Job: grip and quiet footfall under each foot of a walking exoskeleton, on clinic floors. 200 a year.

It covers the underside of an aluminium sole plate. With x measured forward from the ankle axis, the shoe area of that plate runs from -72 to 228 mm. It is 88 mm wide up to x = 10, widens to 114 mm at x = 95 and stays so to the toe, which has 46 mm corner radii; the heel's are 43 mm. From x = 165 the plate curves up by 12°; its underside has a 73 mm radius there. The right plate has a side tab that needs no cover, and the left plate is its mirror image. Seven pockets, 6 mm deep and up to 18 mm wide, open in the plate's underside, and this piece must close them. Beside the flaps they reach out to 32 mm from the centre line.

Two fabric flaps, 72 mm wide and 2 mm thick, are tucked under the plate's edges to 35 mm from its centre line, centred on x = 80. Their screw heads stand 2.2 mm below the fabric and must never touch the floor. The wearer weighs up to 100 kg, and every millimetre here raises the shoe.

The flaps and their screws set the thickness: 2 + 2.2 = 4.2 mm must stay off the floor. Rubber sheet of 5 mm leaves 0.8 mm for wear and squeeze and raises the shoe no more than needed.

The outline follows the shoe area and leaves out the side tab. That makes it symmetrical about the foot's centre line, so one cut shape serves both feet.

At each edge a notch 74 mm wide clears the 72 mm flap by 1 mm on both sides. It reaches in to 34 mm from the centre line, 1 mm past the end of the tuck. Its inner corners have a 3 mm radius, so that the rubber does not start to tear there. Between notch and pocket the plate leaves a strip only 2 mm wide to bond to, so the rubber is likeliest to lift there. The plate's two pockets beside the flaps must therefore end 28 mm from the centre line, not 32: that leaves 6 mm to bond to and adds about 20 g to the plate.

The piece is cut flat by laser and needs no mould. It is flexible enough to take the 12° toe curve as it is bonded on.

The part in OpenSCAD (millimetres):

```openscad
/* Tread. */

$fn = 96;
eps = 0.01;

TREAD_T = 5;
SOLE_T = 8;
HEEL_X = -72;
BALL_X = 165;
TOE_X = 228;
TOE_LIFT = 12;
BINDING_X = 80;

SOLE_Y = 57;
SOLE_EDGE = [[TOE_X, SOLE_Y, 46], [95, SOLE_Y, 200], [10, 44, 200], [HEEL_X, 44, 43]];
TOE_R = 65;

FLAP_W = 72;
FLAP_TUCK = 22;

BEND_R = TOE_R + SOLE_T;        // inside of the toe bend
BEND_Z = BEND_R + TREAD_T;      // height of its axis
K_FACTOR = 0.5;
ALLOWANCE = TOE_LIFT * PI / 180 * (BEND_R + K_FACTOR * TREAD_T);

ARC_STEPS = 32;
BEND_STEPS = 16;

function unit(v) = v / norm(v);
function xy(c) = [c[0], c[1]];

// The points of a polygon of corners [x, y, radius].
function rounded(corners) = let (n = len(corners)) [
    for (k = [0 : n - 1])
        let (
            here = xy(corners[k]),
            radius = corners[k][2],
            a = unit(xy(corners[(k + n - 1) % n]) - here),
            b = unit(xy(corners[(k + 1) % n]) - here),
            half = acos(max(-1, min(1, a * b))) / 2,
            inward = unit(a + b),
            centre = here + inward * radius / sin(half),
            middle = atan2(-inward[1], -inward[0]),
            sweep = -sign(cross(a, b)) * (90 - half)
        )
        for (i = [0 : ARC_STEPS])
            let (angle = middle + sweep * (2 * i / ARC_STEPS - 1))
            centre + radius * [cos(angle), sin(angle)]
];

module box(x0, x1, y0, y1, radius) {
    polygon(rounded([[x0, y0, radius], [x1, y0, radius], [x1, y1, radius], [x0, y1, radius]]));
}

// The flat sheet, before bending.
module outline() {
    difference() {
        polygon(rounded(concat(
            SOLE_EDGE,
            [for (k = [len(SOLE_EDGE) - 1 : -1 : 0]) [SOLE_EDGE[k][0], -SOLE_EDGE[k][1], SOLE_EDGE[k][2]]]
        )));
        for (s = [-1, 1])
            box(BINDING_X - FLAP_W / 2 - 1, BINDING_X + FLAP_W / 2 + 1,
                s * (SOLE_Y - FLAP_TUCK - 1), s * 2 * SOLE_Y, 3);
    }
}

// The part of the flat sheet from x = a to x = b.
module between(a, b) {
    linear_extrude(TREAD_T)
        intersection() {
            outline();
            translate([a, -2 * SOLE_Y]) square([b - a, 4 * SOLE_Y]);
        }
}

function bend_point(r, angle, along = 0) =
    [BALL_X + r * sin(angle) + along * cos(angle), BEND_Z - r * cos(angle) + along * sin(angle)];

// The bend, reaching slightly into the flats at both ends.
module bend() {
    rotate([90, 0, 0])
        linear_extrude(2 * SOLE_Y, center = true)
            polygon(concat(
                [bend_point(BEND_Z, 0, -eps)],
                [for (i = [0 : BEND_STEPS]) bend_point(BEND_Z, TOE_LIFT * i / BEND_STEPS)],
                [bend_point(BEND_Z, TOE_LIFT, eps), bend_point(BEND_R, TOE_LIFT, eps)],
                [for (i = [BEND_STEPS : -1 : 0]) bend_point(BEND_R, TOE_LIFT * i / BEND_STEPS)],
                [bend_point(BEND_R, 0, -eps)]
            ));
}

module tread() {
    union() {
        between(HEEL_X - 5, BALL_X);
        bend();
        translate([BALL_X, 0, BEND_Z])
            rotate([0, -TOE_LIFT, 0])
                translate([-BALL_X - ALLOWANCE, 0, -BEND_Z])
                    between(BALL_X + ALLOWANCE, TOE_X + 5);
    }
}

tread();
```
